This latch locks a valve's lever into a notched plate and lets go when the hand squeezes its tail. Taking distances from the stem's axis and heights from the plate's underside: the plate is 3 mm thick, with notches 4.6 mm wide from 54.5 to 57.5 mm, flaring 14° a side from there to the teeth's tips at 61 mm; the lever carries the latch on a 5 mm pin at 99 mm, 8 mm up, guides it in a 4.4 mm slot whose floor, 28 mm up, is its rest, and has a grip ending at 291 mm that stops the tail after 6.4°. A spring 12.5 mm outside and 9.7 mm inside pushes down on it at 128.5 mm, 17 mm up, and a 6 mm shackle in a 7 mm lever hole at 80.5 mm, 10 mm up, must block it. The nose takes 1.2 kN sideways; 3,000 a year, outdoors.

A flat blade does every job here, so it is laser cut from 4 mm plate. The sideways push bends the nose: 1.2 kN × 6.5 mm on a section 7.7 mm high and 4 mm thick is about 380 MPa. That is too much for soft stainless, so the blade is 420, hardened after cutting.

The nose runs from 55.5 to 63 mm and rises 3.5 mm, through the plate and 0.5 mm beyond, so its rounded corners stay clear of the flanks. A full squeeze drops it 0.76 mm below the teeth. The tail reaches 191 mm from the pivot, under the whole hand.

A hump between pivot and nose rests on the slot's floor and sets the nose's height. The spring sits in an 18 mm notch in the top edge, on a tongue 8 mm wide that enters its coils.

The padlock hole is 9.5 mm, its top level with the lever's hole. With the shackle in, about 1.1 mm of the nose stays in the notch at its inner end. A shackle under about 5.5 mm wouldn't hold.

The part in CadQuery (millimetres):

```python
"""Latch. The stem's axis is at x = 0, the tail points along -x, and the plate's underside is at y = TOP_Y."""

import math

import cadquery as cq

TOP_Y = 155
PIVOT, PIVOT_D, PADLOCK, PADLOCK_D = (-99, 163), 5, (-80.5, 165), 9.5
LOCK_HOLE = 7
LATCH_T, LATCH_RISE, LATCH_L, LATCH_UP, LATCH_DOWN, LATCH_R = 4, 5, 191, 11.5, 9, 2
NOSE_X, STEP_X, NOSE_BITE = -55.5, -63, 3.5
HUMP_X, HUMP_W, HUMP_H, HUMP_SLOPE, SLOT_Y, PIVOT_PLAY = -84, 26, 13, 70, 183, 0.2
SPRING_X = -128.5
SPRING_Y = 172
SPRING_L = 24
WINDOW_W = 18
TONGUE_W = 8
TONGUE_H = 4


def latch_blank():
    latch = (
        cq.Workplane("XY")
        .box(LATCH_L - PIVOT[0], LATCH_UP + LATCH_DOWN, LATCH_T, centered=(False, False, True))
        .translate((-LATCH_L, -LATCH_DOWN, 0))
        .rotate((0, 0, 0), (0, 0, 1), -LATCH_RISE)
        .translate((*PIVOT, 0))
    )
    for x, y in (NOSE_X, 0), (STEP_X, TOP_Y + NOSE_BITE):  # the nose rises into a notch from the plate's underside
        latch = latch.cut(
            cq.Workplane("XY", origin=(x, y, 0)).box(LATCH_L, LATCH_L, LATCH_T, centered=(False, False, True))
        )

    hump_top = HUMP_W / 2 - HUMP_H / math.tan(math.radians(HUMP_SLOPE))
    hump = (  # rests on the floor of the lever's slot
        cq.Workplane("XY", origin=(HUMP_X, SLOT_Y, 0))
        .polyline([(-HUMP_W / 2, -HUMP_H), (HUMP_W / 2, -HUMP_H), (hump_top, 0), (-hump_top, 0)])
        .close()
        .extrude(LATCH_T / 2, both=True)
    )
    spring = cq.Workplane("XY", origin=(SPRING_X, SPRING_Y, 0))
    window = spring.box(WINDOW_W, SPRING_L, LATCH_T, centered=(True, False, True))
    tongue = spring.box(TONGUE_W, TONGUE_H, LATCH_T, centered=(True, False, True))
    return latch.union(hump).cut(window).union(tongue)


tail_x = PIVOT[0] - LATCH_L + LATCH_UP  # only the two tail corners lie beyond this

result = (
    latch_blank()
    .edges("|Z")
    .filter(lambda e: e.Center().x > tail_x)
    .fillet(0.5)
    .edges("|Z")
    .filter(lambda e: e.Center().x < tail_x)
    .fillet(LATCH_R)
    .faces(">Z")
    .workplane(origin=(0, 0, 0))
    .pushPoints([PIVOT])
    .hole(PIVOT_D + PIVOT_PLAY)
    .pushPoints([(PADLOCK[0], PADLOCK[1] - (PADLOCK_D - LOCK_HOLE) / 2)])
    .hole(PADLOCK_D)
)
```
